Upright bars stiffen a back brace between its two belts. This piece holds a bar's foot on the lower belt.

- Lies against the outside of a 50 mm wide belt, which curves there to a radius of 97.5 mm. The piece must stay within the belt's width.
- Takes a plastic bar 18 mm wide and 10 thick, standing upright, its middle 9 mm out from the belt and its foot 13 mm below the belt's middle.
- The bar pushes or pulls with up to about 20 N (an estimate) and must not slip out. A 2.9 x 19 mm tapping screw with a 5.5 mm head is available; the bar's pilot hole runs across its width, 8 mm above its foot.
- A webbing strap, 12 wide and 1 thick, goes over the piece and is sewn to the belt on both sides. It must not slide up or down.
- Worn over clothing, so nothing may snag. Four a year.

With four a year and a curved back, I print it in PLA, standing on its floor with the socket open upward. The 20 N then pulls across the layers, but over some 400 mm² of section, about 0.05 MPa.

The back is hollowed to 97.5 mm, so it beds on the belt over its whole height. It is 37.4 mm high and starts 17 mm below the belt's middle, which keeps it inside the webbing.

The socket is 10.3 x 18.3 mm, 0.3 larger than the bar, over a 4 mm floor that takes the push. The pull goes into the screw, which enters from one side 12 mm above the underside. Its head sinks into a counterbore 2.6 deep, so it can't catch on clothes.

For the strap there is a waist 12.4 mm high and 32 wide, between collars that stand 1 mm proud. The strap lies flush in it and can't ride up or down.

CAD program (CadQuery, mm):

```python
"""Lower mount. z = 0 is its underside, 17 mm below the belt's middle; x = 0 is the belt's outside, and x points outward."""

import cadquery as cq

SOCKET_PLAY = 0.3
WAIST_R = 96
BELT_T = 1.5
STRUT_W = 18
STRUT_T = 10
STRUT_OUT = 9
STRUT_L = 149
MOUNT_W, MOUNT_DEEP, MOUNT_BASE, MOUNT_LIP, MOUNT_FLOOR = 32, 19, 20, 5, 4
STRUT_SCREW_Z = 8
SMALL_HOLE = 3.2
HEAD_D = 6.2
HEAD_DEEP = 2.6
KEEPER_T = 1
KEEPER_ROOM = 12.4


def saddle(wide, deep, below, above):
    """A block whose back fits the belt, with a waist for its keeper between a collar below and one above."""
    block = cq.Workplane("XY")
    z = 0
    for grow, height in ((KEEPER_T, below), (0, KEEPER_ROOM), (KEEPER_T, above)):
        section = (
            cq.Workplane("XY", origin=(grow, 0, z))
            .rect(2 * deep, wide + 2 * grow)
            .extrude(height)
            .edges("|Z and >X")
            .fillet(KEEPER_T + grow)
        )
        block = section if z == 0 else block.union(section)
        z += height
    belt = cq.Workplane("XY").center(-WAIST_R - BELT_T, 0).circle(WAIST_R + BELT_T).extrude(z)
    return block.cut(belt)


socket = (
    cq.Workplane("XY")
    .box(STRUT_T + SOCKET_PLAY, STRUT_W + SOCKET_PLAY, STRUT_L, centered=(True, True, False))
    .translate((STRUT_OUT, 0, MOUNT_FLOOR))
)

mount = (
    saddle(MOUNT_W, MOUNT_DEEP, MOUNT_BASE, MOUNT_LIP)
    .cut(socket)
    .copyWorkplane(cq.Workplane("ZX", origin=(0, MOUNT_W / 2 + KEEPER_T, 0)))
    .pushPoints([(MOUNT_FLOOR + STRUT_SCREW_Z, STRUT_OUT)])
    .cboreHole(SMALL_HOLE, HEAD_D, HEAD_DEEP, depth=MOUNT_W / 2)
)

result = mount
```
